Needed: 20,000 a year of the fixed post that holds one end of a side stand's return spring.

Heights are from the inboard face of the bracket plate, at the post's centre.

- The plate is 9.53 mm thick, of weldable steel, with an 8 mm through hole for the post.
- A 6.35 mm stiffener lies on that face, with a 10 mm wide slot round the post.
- The spring's hook is 3 mm wire bent to 4 mm inside radius. Its wire centre runs 18.3 mm above the face.
- The spring pulls sideways with 156 to 354 N, and the hook turns about 96° round the post at each use, for 40,000 uses.
- The hook must not slip off when the spring jumps.
- Wet and salty; coated together with the bracket.

The pull bends the pin most at its root. At the plate face, 354 N × 18.3 mm = 6.5 N·m, which is 90 MPa in a 9 mm pin. Even if the 7.9 mm spigot had to carry it without help from the stiffener, it would see 134 MPa. C10C is enough, and it heads and welds easily.

The hook runs in a rolled groove 3.4 mm wide and 7.2 mm in diameter, which gives 3 mm wire a little side play. Above it, 2.8 mm, chamfer included, stays as a head and keeps the hook on.

The spigot is extruded in the header. It centres the pin in the 8 mm hole while the shoulder sets its height. It is 6 mm long, so 3.5 mm of the hole stays open at the back for a plug weld. Both ends have 0.5 mm chamfers.

The model, in FreeCAD:

```python
"""Anchor pin, head up. The plate's inboard face is at z = FACE, 4.7 mm above the origin."""

import FreeCAD as App
import Part
from FreeCAD import Vector

EDGE = 0.5
SLOT_W = 9.7
TONGUE_T = SLOT_W - 0.3
FACE = TONGUE_T / 2
PIN_D = 9
PIN_TOP = 27.5
GROOVE_Z, GROOVE_D, GROOVE_W = 23, 7.2, 3.4
SPIGOT_D, SPIGOT_L, SPIGOT_PLAY = 8, 6, 0.1  # the rest of its hole takes the plug weld

pin = Part.makeCylinder(PIN_D / 2, PIN_TOP - FACE, Vector(0, 0, FACE))
spigot = Part.makeCylinder(
    (SPIGOT_D - SPIGOT_PLAY) / 2, SPIGOT_L, Vector(0, 0, FACE - SPIGOT_L)
)
pin = pin.fuse(spigot).removeSplitter()
end_edges = [
    e
    for e in pin.Edges
    if min(abs(e.CenterOfMass.z - z) for z in (FACE - SPIGOT_L, PIN_TOP)) < 1e-4
]
pin = pin.makeChamfer(EDGE, end_edges)

groove_base = Vector(0, 0, GROOVE_Z - GROOVE_W / 2)
groove = Part.makeCylinder(PIN_D, GROOVE_W, groove_base).cut(
    Part.makeCylinder(GROOVE_D / 2, GROOVE_W, groove_base)
)

result = pin.cut(groove)
Part.show(result)
```
